This part closes the outer end of a stepper's pedal pivot and keeps the pedal from sliding off. The fixed steel axle is 24.7 mm in diameter, with an M8 thread 19 mm deep in its end face. Round it turns the pedal's sleeve with a plastic flange, both 40 mm across, and the flange stops 1 mm short of the axle's end face. In use the pedal mostly thrusts the other way, but a user sinking on the heel can press it outward with about 250 N, and lifting the machine by a pedal loads the part with about 140 N. It sits beside the user's foot, in plain view. 60,000 are needed each year.

With only 250 N to hold, looks and a safe edge matter more than strength. I turn a disc from mild steel bar and paint it black. It is 40 mm across, so it covers the plastic flange fully, and 3.5 mm thick, with a 1.5 mm chamfer where a foot may brush it.

The disc seats on the axle's end face, not on the flange, so the 1 mm of end play stays however hard the screw is tightened. An 8.5 mm hole passes an M8 × 20 button-head screw, which reaches 16.5 mm into the 19 mm thread. A raised ring, 3 mm high round a 19 mm recess, surrounds the 14 mm head and hides most of its 4.4 mm height.

The part in FreeCAD (millimetres):

```python
"""Axle cover."""

import FreeCAD as App
import Part
from FreeCAD import Vector

sleeve_d = 40
cover_t = 3.5
bolt_hole = 8.5
cover_outside = [(12, cover_t + 3), (13, cover_t), (sleeve_d / 2 - 1.5, cover_t), (sleeve_d / 2, cover_t - 1.5)]
cover_recess = [(10, cover_t + 3), (9.5, cover_t), (bolt_hole / 2, cover_t)]
points = [(bolt_hole / 2, 0), (sleeve_d / 2, 0), *cover_outside[::-1], *cover_recess]

profile = Part.makePolygon([Vector(x, 0, z) for x, z in points + points[:1]])
result = Part.Face(profile).revolve(Vector(0, 0, 0), Vector(0, 0, 1), 360)
Part.show(result)
```
